This piece joins a rear motor of a caged inspection drone to the five posts that fence its propeller. It lies between motor and deck arm.

Datum: motor axis, 0° toward the hull, angles anticlockwise from above on the left side. The right side is its mirror image.

- Motor: 28 mm across; M3 screws at radius 9.5 mm (45°, 225°) and 8 mm (135°, 315°).
- Posts: 5 mm across, M2.5 threads, at radius 96.5 mm and 39°, 114°, 179°, 247° and 315°.
- The hull's wall stands square to the 0° line, 96.7 mm away. Do not touch it.
- The propeller, 177.8 mm across, turns about 40 mm below; let its air through.
- The 4.2 kg drone may bump a wall at 1 m/s, which is 2.1 J on the outer edge.
- Dust, dripping water, 40 °C.
- 300 a year.

The job is to hold five points in one plane with little mass and little area in the airflow. A flat plate does that, so I rout it from 2 mm phenolic laminate, which also insulates.

A ring from 95 to 100.5 mm radius takes the bumps outside the posts. It runs from 33° to 335° and stays open toward the hull; its nearer end clears the wall by 5 mm. Each post gets an eye 7.6 mm across round a 2.9 mm hole, and a spoke 4.5 mm wide leads from it to the hub. The hub matches the motor's 28 mm, so the four screws clamp it over its full width.

Inside corners have a 1.6 mm radius, which a 3 mm cutter can reach. Both faces are plain, so one shape serves left and right when turned over. Whether the ring survives 2.1 J must be tested.

The part in OpenSCAD (millimetres):

```openscad
// Rear guard.

$fn = 96;

GUARD_T = 2;
POST_R = 96.5;
RING_OUT = 100.5;
RING_IN = 95;
RING_ARC = [33, 335];  // the arc is counted from the deck's arm
EYE_R = 3.8;
SPOKE_W = 4.5;
HUB_R = 14;
ROUTED_R = 1.6;
REAR_POSTS = [39, 114, 179, 247, 315];
MOTOR_HOLES = [[9.5, 0], [0, 8], [-9.5, 0], [0, -8]];  // 16 x 19 motor cross
MOTOR_CLOCKING = 45;
MOTOR_BORE = 7;

// clearance holes
CLEAR_2_5 = 2.9;
CLEAR_3 = 3.4;

middle = (RING_OUT + RING_IN) / 2;
width = RING_OUT - RING_IN;

function polar(r, angle) = r * [cos(angle), sin(angle)];

module ring() {
    polygon(concat(
        [for (a = [RING_ARC[0] : 1 : RING_ARC[1]]) polar(RING_OUT, a)],
        [for (a = [RING_ARC[1] : -1 : RING_ARC[0]]) polar(RING_IN, a)]
    ));
    for (end = RING_ARC)
        rotate(end) translate([middle, 0]) circle(d = width);
}

module outline() {
    // round the inner corners to the router's radius
    offset(r = -ROUTED_R) offset(delta = ROUTED_R) {
        ring();
        for (a = REAR_POSTS)
            rotate(a) {
                translate([POST_R, 0]) circle(EYE_R);
                translate([0, -SPOKE_W / 2]) square([POST_R, SPOKE_W]);
            }
        circle(HUB_R);
    }
}

module holes() {
    for (a = REAR_POSTS)
        translate(polar(POST_R, a)) circle(d = CLEAR_2_5);
    rotate(MOTOR_CLOCKING)
        for (p = MOTOR_HOLES)
            translate(p) circle(d = CLEAR_3);
    circle(d = MOTOR_BORE);
}

linear_extrude(GUARD_T)
    difference() {
        outline();
        holes();
    }
```
